An upright hydraulic tank, 180 mm long, 460 wide and 610 high, stands on a steel deck, and this is its floor and foot; measure from the tank's middle, x forward and y left. A suction fitting with an M64 thread in an 84 mm ring is welded below at (−30, 10), and a drain with an M27 thread in a 42 mm ring at (−45, 195). Full, the tank weighs 70 kg and takes jolts of 2 g, with its centre 300 mm up. Neighbours stand close: a wall at x 103, a hood at y 247, with a tab and a ledge inside it at y 241 from x −100 to −19, a battery stop at y −263, a control stand at x −132 for y below −200, and a frame foot behind x −105 for y above 207. The deck can be tapped M8 anywhere else. It must stay oil-tight; 120 a year.

With a wall ahead and a hood on the left, only the rear and the right have room for screws, and that sets the outline. The plate is 5 mm S235, cut by laser and welded to the tank's walls.

It stands 8 mm proud of the walls for the outside weld. At the rear it widens to 36 mm for three screws at x −112, and steps back at y 194 to miss the frame's foot. A tongue at the right front takes the fourth screw at (60, −246), 5 mm short of the battery stop.

In a rearward jolt the tank pulls on that one front screw: 1.4 kN × 300 / 186 = 2.3 kN, well within an M8. The openings, 68 and 30 mm, are a little larger than the threads, so the suction fitting passes through, and both fittings seal on the rings below.

The part in FreeCAD (millimetres):

```python
"""Oil tank base."""

import FreeCAD as App
import Part
from FreeCAD import Vector
from math import sin, tan

CLEAR = {3: 3.2, 5: 5.5, 6: 6.6, 8: 9, 10: 11, 12: 13.5, 14: 16, 16: 17.5, 20: 22}  # clearance holes
tank_base_t = 5
oil_tank_size = (180, 460, 610)
oil_tank_screws, suction_at = [(-112, y) for y in (-200, 0, 170)] + [(60, -246)], (-30, 10)
oil_drain_at = (-45, 195)
boss_thread = 27


def closed(runs):
    """A wire of arcs (start, middle, end) and corners (point,), joined by straight lines."""
    edges = []
    for run, following in zip(runs, runs[1:] + runs[:1]):
        if len(run) == 3:
            edges.append(Part.Arc(*run).toShape())
        if (run[-1] - following[0]).Length > 1e-6:
            edges.append(Part.makeLine(run[-1], following[0]))
    return Part.Wire(edges)


def outline(corners):
    """A polygon of corners (x, y) or (x, y, radius)."""
    runs = []
    for k, corner in enumerate(corners):
        here = Vector(corner[0], corner[1], 0)
        if len(corner) < 3 or not corner[2]:
            runs.append((here,))
            continue
        back, on = ((Vector(*corners[(k + step) % len(corners)][:2], 0) - here).normalize() for step in (-1, 1))
        half, r = back.getAngle(on) / 2, corner[2]
        runs.append((here + back * (r / tan(half)), here + (back + on).normalize() * (r / sin(half) - r), here + on * (r / tan(half))))
    return Part.Face(closed(runs))


def holes(places, d):
    return [Part.makeCylinder(d / 2, tank_base_t + 2, Vector(x, y, -1)) for x, y in places]


suction_thread = 64


def make_oil_tank_base():
    a, b = oil_tank_size[0] / 2, oil_tank_size[1] / 2
    profile = outline([(-a - 36, -b - 8, 8), (20, -b - 8), (40, -b - 28, 6), (a + 8, -b - 28, 6), (a + 8, b + 8, 4), (-a - 8, b + 8, 4), (-a - 8, b - 36), (-a - 36, b - 36, 8)])
    base = profile.extrude(Vector(0, 0, tank_base_t))
    cutters = holes(oil_tank_screws, CLEAR[8])
    cutters += holes([suction_at], suction_thread + 4)
    cutters += holes([oil_drain_at], boss_thread + 3)
    return base.cut(cutters)


result = make_oil_tank_base()
Part.show(result)
```
